At the foot of a hanging aluminium post, 48 mm outside with a 2 mm wall, a weeding rotor's motor and its guard have to be mounted. Both are screwed up from below against one level face. The motor cartridge is 43 mm in diameter and rises into the post; its 66 mm flange has four M4 clearance holes at 16 by 23.5 mm from the axis. The guard has three M4 holes evenly spaced on an 88 mm circle, one of them pointing to the rear. If the head jams against a stone, 250 N act 25 mm below the face. Wet soil reaches everything, and crews take the motor out in the field. Production is 40 a year.

The post's wall is too thin for threads, so it needs a plate at its foot. I cut a ring from 6 mm 6061-T6, which welds to the post, and tap the seven M4 holes after welding so that heat can't pull them out of place. Six millimetres gives each screw one and a half diameters of thread.

The ring is 66 mm across, like the motor's flange. The motor's screws sit 28.4 mm from the axis, which leaves 2.4 mm between thread and post for the weld. The bore is 43.3 mm, so the cartridge centres itself in the plate.

Only the guard's screws lie further out, at 44 mm. Three ears 14 mm wide reach them, and a full disc of 102 mm would only add weight at the end of a swinging arm.

The weld lies 6 mm above the face, so a jam gives 250 × 31 = 7,800 N mm there. With a 1.4 mm throat round 48 mm that is about 3 MPa.

The part in CadQuery (millimetres):

```python
"""Post flange, drawn on the post's axis: x points to the rear, and z counts up from the ground, so the face for motor and guard lies at z = 47."""

import cadquery as cq

SPINDLE_D = 43
SPINDLE_FLANGE = 66
SPINDLE_SCREWS = [(x, y) for x in (-16, 16) for y in (-23.5, 23.5)]
POST_LOW = 47
POST_FLANGE_T = 6
COWL_PCD = 88
COWL_SCREWS = 3

flat = (
    cq.Sketch()
    .circle(SPINDLE_FLANGE / 2)
    .parray(COWL_PCD / 4, 0, 360, COWL_SCREWS)  # ears for the guard
    .slot(COWL_PCD / 2, 14)
    .reset()
    .circle((SPINDLE_D + 0.3) / 2, mode="s")
    .clean()
)

flange = (
    cq.Workplane("XY", origin=(0, 0, POST_LOW))
    .placeSketch(flat)
    .extrude(POST_FLANGE_T)
    .faces(">Z")
    .workplane(origin=(0, 0, 0))
    .tag("top")
    .pushPoints(SPINDLE_SCREWS)
    .hole(4)
    .workplaneFromTagged("top")
    .polarArray(COWL_PCD / 2, 0, 360, COWL_SCREWS)
    .hole(4)
)

result = flange
```
